Twelve of these coils, one on each stator tooth, drive a servo motor. Four in series make a phase, which must give 170 to 175 V at 3,000 rpm. One turn gives 1.17 V. The current is 6.1 A at standstill and 36 A for seconds.

The tooth is 7.5 wide and 110 long, with 0.25 of insulation on each flank that stands out 3 at both ends. On each end of the tooth a plastic arch, rounded to a radius of 3.75 and 7 high, carries the wire across. Wire may lie from 27.3 to 40.75 mm from the motor's axis. The slot opens to the bore by a mouth 3.2 wide. The next tooth, 30° on, has the same coil, and a 2.5 mm winding needle must still pass between the two.

Both ends finish at the rear. They run outward 4 mm above the stack to radius 43.7, one 4.5 mm and the other 7.6 mm from the tooth's centre, on opposite sides. Terminals there cut through the enamel. The winding may reach 155 °C. Yearly number: 60,000.

173 V at 1.17 V a turn is 148 turns a phase, or 37 a coil. I wind them straight onto the tooth with a needle, because the stator's ring is closed and a finished coil couldn't pass the slot's mouth.

The wire is 0.95 mm copper, 1.01 over the enamel, wound at a pitch of 1.03. It lies in four layers. The first fills the tooth's depth, and the outer ones stop further and further from the mouth, because the slot narrows there. That leaves a lane of 3.0 mm between neighbours for the needle.

The wire steps from row to row at the front, where each layer bulges 2.7 mm further than the one below. The rear stays flat and tidy for the ends.

About 10 m of wire gives 0.25 ohm. At 6.1 A that is 8.6 A/mm², high without a fan, so the resin that bonds the coil also has to carry its heat.

CAD program (CadQuery, mm):

```python
"""Coil. The wire is drawn over its enamel."""

import cadquery as cq

SHEET, SHEETS = 0.5, 220  # with their bonding varnish
STACK = SHEET * SHEETS
TOOTH_W = 7.5
SLOT_AT = 41
FILM, FILM_OVER = 0.25, 3
WIRE, ENAMEL, WIRE_PITCH, BULGE, CLIMB = 0.95, 0.03, 1.03, 1.7, 0.6
COIL_ROWS = 13
LAYERS = [range(COIL_ROWS)[::-1], range(1, COIL_ROWS), range(5, COIL_ROWS)[::-1], range(8, COIL_ROWS)]  # 37 turns, which leave a lane of 3 for a needle of 2.5
LAST_ROW = SLOT_AT - FILM - WIRE_PITCH / 2
FIRST_ROW = LAST_ROW - (COIL_ROWS - 1) * WIRE_PITCH
FIRST_LAYER = TOOTH_W / 2 + FILM + WIRE_PITCH / 2
WIRE_BEND = 1
WIRE_END = 43.7
TERMINAL_AT = 42.6


def coil_runs():
    """The straight runs of one coil in the order wound: (radial, across, z from, z to), with Z = 0 at the stack's front.
    The wire steps from row to row and from layer to layer at the front, where each layer bulges further."""
    rear = STACK + FILM_OVER
    places = [(layer, FIRST_ROW + row * WIRE_PITCH, FIRST_LAYER + layer * WIRE_PITCH) for layer, rows in enumerate(LAYERS) for row in rows]
    runs = []
    for (layer, r, t), (next_layer, next_r, next_t) in zip(places, places[1:]):
        front = -FILM_OVER - BULGE * (layer + CLIMB * (next_layer - layer))
        runs += [(r, t, rear, front), (next_r, -next_t, front, rear)]
    return runs


COIL_START, COIL_FINISH = (TERMINAL_AT, coil_runs()[0][1]), (TERMINAL_AT, coil_runs()[-1][1])
WIRE_Z = FILM_OVER + WIRE_BEND


def line(start, end):
    return cq.Edge.makeLine(cq.Vector(*start), cq.Vector(*end))


def tangent_arc(start, end, tangent):
    return cq.Edge.makeTangentArc(cq.Vector(*start), cq.Vector(*tangent), cq.Vector(*end))


runs = coil_runs()

# in from the first terminal
_, t = COIL_START
wire_start = (WIRE_END, t, STACK + WIRE_Z)
bend = (LAST_ROW + WIRE_BEND, t, STACK + WIRE_Z)
edges = [
    line(wire_start, bend),
    tangent_arc(bend, (LAST_ROW, t, STACK + FILM_OVER), (-1, 0, 0)),
]

# the turns
for i, (r, t, start, end) in enumerate(runs):
    edges.append(line((r, t, start), (r, t, end)))
    if i + 1 < len(runs):
        next_r, next_t, *_ = runs[i + 1]
        edges.append(tangent_arc((r, t, end), (next_r, next_t, end), (0, 0, end - start)))

# out to the last terminal
_, t = COIL_FINISH
bend = (LAST_ROW + WIRE_BEND, t, STACK + WIRE_Z)
edges += [
    tangent_arc((LAST_ROW, t, STACK + FILM_OVER), bend, (0, 0, 1)),
    line(bend, (WIRE_END, t, STACK + WIRE_Z)),
]

wire = cq.Wire.assembleEdges(edges)
coil = (
    cq.Workplane("YZ", origin=wire_start)
    .circle(WIRE / 2 + ENAMEL)
    .sweep(cq.Workplane(obj=wire), transition="transformed")
)

result = coil
```
